When a servo motor stands without its cables, its two sockets need covers that cannot get lost, and each socket's flange also needs a seal against coolant. From the socket's seat upward, the flange is 39 mm square with M3 screws 31 mm apart; its underside should rest 0.8 mm up, its top is at 4.8, the screw heads reach 8.5, and a barrel of 32 mm diameter ends at 25.3. The cover is pulled off by an oily hand, must stay within 55 mm of the socket's axis on each side, and is needed 20,000 times a year.

Cover, tether and seal all want an oil-proof rubber, so one NBR moulding does all three jobs. Nothing has to be fastened, and the socket's own screws hold the tether.

The skirt's bore is 31.4 mm, so it stretches 0.6 mm over the barrel and grips. It is 15.5 mm long and ends at 9.8, clear of the screw heads, and its mouth flares to find the barrel. The roof carries a 41 mm brim with a tab that reaches 27.5 mm from the axis, enough for two fingers.

The strap is 5 mm wide and 1.3 mm thick. It is moulded in the bow that it takes with the cap on, so it does not push the cap off.

It ends in a gasket 39.6 mm square and 1 mm thick, squeezed to 0.8 mm under the flange, with four 3.4 mm holes for the screws. A shallow ring marks the top.

CAD program (OpenSCAD, mm):

```openscad
// Socket cap. Dust cap, strap and the socket's gasket in one moulding; z = 0 is the seat.

$fn = 180;
eps = 0.01;

GASKET_T = 1;
GASKET_FITTED = 0.8;
SOCKET_W = 39;
SOCKET_R = 3;
SOCKET_PITCH = 31;
BARREL_D = 32;
BARREL_H = 24.5;
CAP_D = 37;
CAP_SKIRT_H = 15.5;
BRIM_D = 41;
BRIM_T = 2;
CAP_RING_RADII = [13.5, 16.5];
TAB_W = 8;
TAB_REACH = 27.5;
TAB_BLEND = 3;
STRAP_W = 5;
STRAP_T = 1.3;
STRAP_REACH = 27.5;
SCREW_CLEAR = 3.4;
SKIRT_ROUND = 0.5;

CAP_ROOF = GASKET_FITTED + BARREL_H;
CAP_BORE = BARREL_D - 0.6;

top = CAP_ROOF + BRIM_T;
low = CAP_ROOF - CAP_SKIRT_H;
under = (GASKET_FITTED - GASKET_T) / 2;

// Centre of the circle through three points.
function centre(p, q, r) =
    let (d = 2 * (p.x * (q.y - r.y) + q.x * (r.y - p.y) + r.x * (p.y - q.y)))
    [(p * p * (q.y - r.y) + q * q * (r.y - p.y) + r * r * (p.y - q.y)) / d,
     (p * p * (r.x - q.x) + q * q * (p.x - r.x) + r * r * (q.x - p.x)) / d];

function angle_of(v) = atan2(v.y, v.x);

// Points of the arc from p through q to r.
function arc(p, q, r, steps = 64) =
    let (
        c = centre(p, q, r),
        from = angle_of(p - c),
        mid = (angle_of(q - c) - from + 360) % 360,
        ccw = (angle_of(r - c) - from + 360) % 360,
        sweep = mid < ccw ? ccw : ccw - 360,
        radius = norm(p - c)
    )
    concat(
        [p],
        [for (i = [1 : steps - 1])
            let (t = from + sweep * i / steps)
            c + radius * [cos(t), sin(t)]],
        [r]
    );

module skirt() {
    rotate_extrude()
        polygon(concat(
            [[CAP_BORE / 2, CAP_ROOF + eps],
             [CAP_BORE / 2, low + 1],
             [CAP_BORE / 2 + 0.5, low]],
            [for (i = [0 : 16])
                let (t = -90 + 90 * i / 16)
                [CAP_D / 2 - SKIRT_ROUND + SKIRT_ROUND * cos(t),
                 low + SKIRT_ROUND + SKIRT_ROUND * sin(t)]],
            [[CAP_D / 2, CAP_ROOF + eps]]
        ));
}

// brim with its pull tab, and the ring in its top
module brim() {
    a = CAP_RING_RADII[0];
    b = CAP_RING_RADII[1];
    difference() {
        translate([0, 0, CAP_ROOF])
            linear_extrude(BRIM_T)
                offset(r = -TAB_BLEND) offset(delta = TAB_BLEND) {
                    circle(d = BRIM_D);
                    hull()
                        for (x = [TAB_W / 2, TAB_REACH - TAB_W / 2])
                            translate([x, 0]) circle(d = TAB_W);
                }
        rotate_extrude()
            polygon([
                [b, top + eps], [b, top], [b - 0.3, top - 0.3],
                [a + 0.3, top - 0.3], [a, top], [a, top + eps]
            ]);
    }
}

// the strap is moulded in the bow that it takes when the cap is on
module strap() {
    start = [1 - BRIM_D / 2, top];
    end = [-SOCKET_W / 2, under];
    rotate([90, 0, 0])
        linear_extrude(STRAP_W, center = true)
            polygon(concat(
                arc(start, [-STRAP_REACH, top / 2], end),
                arc([end.x + 0.8, under + GASKET_T],
                    [STRAP_T - STRAP_REACH, top / 2],
                    [start.x + 0.3, top - STRAP_T])
            ));
}

module gasket() {
    translate([0, 0, under])
        linear_extrude(GASKET_T)
            difference() {
                offset(r = SOCKET_R)
                    square(SOCKET_W + 0.6 - 2 * SOCKET_R, center = true);
                circle(CAP_BORE / 2 + 0.5);
                for (x = [-1, 1], y = [-1, 1])
                    translate([x, y] * SOCKET_PITCH / 2)
                        circle(d = SCREW_CLEAR);
            }
}

union() {
    skirt();
    brim();
    strap();
    gasket();
}
```
